- Upper surface of a drone's right wing panel, glued all over to a rigid foam core. Tubes inside carry the wing's bending and twist.
- Datum, mm: x outboard from the aircraft's centre plane, y aft, z up from the chord plane.
- Panel from x 200 to x 1496, between the fuselage's wing stub and a separate wing tip. A root plate closes its inner end, inside the skins. Leading edge at y -172 at the root, swept back 5.3°; trailing edge straight at y 220.
- Section: 13% thick, 3% cambered. The lower skin meets this one at z 0.
- Aileron from x 760 to the tip: hinge line at y 155, round nose of 8.5 radius, travel 20° each way.
- Two boom screws with heads up to 9.5 mm enter from above at x 592, y -66 and 165. They lean 2° outboard toward their heads.
- Air load about 1 kPa. Sun and rain.
- 40 a year.

With the foam behind it, the skin only has to give a true surface and pass about 1 kPa into the core. Weight decides: each tenth of a millimetre adds about 40 g. I vacuum-form it in ASA, which stands sun and rain, to 0.65 mm as formed, and paint it.

The upper half of the section opens toward the chord plane, so it lifts straight off its former. It stops 0.09 mm short of that plane and of both ends, which leaves the seams room.

The aileron's bay is routed out from y 152 aft, with a 3 mm inner corner. That edge lies 3 mm ahead of the hinge line. At 20° up, the flap's flat begins less than 2 mm ahead of that line, so the edge still sits over the round nose and the gap stays even.

Two 11 mm holes let the boom screws' heads pass down to their metal seats, so the skin is never clamped.

CAD program (CadQuery, mm):

```python
"""Wing upper skin right. Here x runs toward the left wing, so the finished panel lies at negative x, from -200 to -1496."""

import math
import cadquery as cq

SEAM = 0.09  # each skin stops this far short of its parting plane
WING_Z, BOOM_X, BOOM_Z = 410, 590, 366
ROOT, TIP = 200, 1496
NOSE, SWEEP, TRAIL = -172, 5.3, 220
THICK, CAMBER = 0.13, 0.03
HINGE, FLAP_FROM, FLAP_TO = 155, 760, 1496
SKIN = 0.65
EDGE = 0.45
COVE = 3
BOOM_CANT = 2  # degrees by which the boom's screws, and so their holes, lean outboard toward their heads
FRONT_BOLT, REAR_BOLT = -66, 165
SCREW_WELL_D = 11


def tan(degrees):
    return math.tan(math.radians(degrees))


def steps(start, end, count):
    return [start + (end - start) * k / (count - 1) for k in range(count)]


def naca(u, thick, camber):
    """Half thickness and mean line of a NACA four-digit section of chord 1."""
    half = 5 * thick * (0.2969 * u ** 0.5 - 0.126 * u - 0.3516 * u ** 2 + 0.2843 * u ** 3 - 0.1036 * u ** 4)
    return half, camber * ((0.8 * u - u * u) / 0.16 if u < 0.4 else (0.2 + 0.8 * u - u * u) / 0.36)


def foil_point(x, u, wall=0):
    """(y, z) on the upper surface at u of the chord, a wall further in."""
    nose = NOSE + (x - ROOT) * tan(SWEEP)
    chord = TRAIL - nose

    def outer(u):
        half, mean = naca(u, THICK, CAMBER)
        return cq.Vector(nose + u * chord, chord * (mean + half) + EDGE * u)

    along = (outer(u + 1e-6) - outer(u)).normalized() if u else cq.Vector(0, 1)
    point = outer(u) + cq.Vector(along.y, -along.x) * wall
    return point.x, point.y


def skin_height(x, y):
    nose = NOSE + (x - ROOT) * tan(SWEEP)
    u = (y - nose) / (TRAIL - nose)
    for _ in range(3):
        point = foil_point(x, u)
        u += (y - point[0]) / (TRAIL - nose)
    return point[1]


def panel_half(x0, x1, wall=0):
    """What lies under the upper surface, and a little past the chord plane."""
    wires = []
    past = -3 if wall else -1
    for x in steps(x0, x1, 6):
        points = [foil_point(x, v * v, wall) for v in steps(0, 1.005 if wall else 1, 25)]
        rise = points[1][1] - points[0][1]
        run_out = (points[-1][0] - points[-2][0], points[-1][1] - points[-2][1])
        section = (
            cq.Workplane("YZ", origin=(x, 0, 0))
            .spline(points, tangents=[(0.05 * abs(rise), rise), run_out], parameters=list(range(25)), scale=False)
            .lineTo(points[-1][0] + 0.2, past)
            .lineTo(points[0][0] - 0.2, past)
            .close()
        )
        wires.append(section.val())
    return cq.Workplane(obj=cq.Solid.makeLoft(wires))


# the boom's frame, seen from the wing's
IN_WING = cq.Location((BOOM_X, 0, BOOM_Z - WING_Z), (0, BOOM_CANT, 0))


def screw_hole(y, depth=6):
    """Drilled hole for one of the boom's screws."""
    seat = IN_WING * cq.Location((0, y, WING_Z - BOOM_Z + skin_height(BOOM_X, y)))
    return cq.Workplane(cq.Plane(seat)).circle(SCREW_WELL_D / 2).extrude(depth, both=True)


below_seam = cq.Workplane("XY", origin=(ROOT - 20, NOSE - 50, -20)).box(
    TIP - ROOT + 40, TRAIL - NOSE + 100, 20 + SEAM, centered=False
)

# the cut-out for the aileron runs out past the tip
flap_cut = (
    cq.Workplane("XY", origin=(FLAP_FROM, HINGE - COVE, 0))
    .box(FLAP_TO + 10 - FLAP_FROM, 100, 120, centered=(False, False, True))
    .edges("|Z")
    .fillet(COVE)
)

part = (
    panel_half(ROOT + SEAM, TIP - SEAM)
    .cut(panel_half(ROOT - 10, TIP + 10, SKIN))
    .cut(below_seam)
    .cut(flap_cut)
)
for y in (FRONT_BOLT, REAR_BOLT):
    part = part.cut(screw_hole(y))

result = part.mirror("YZ")
```
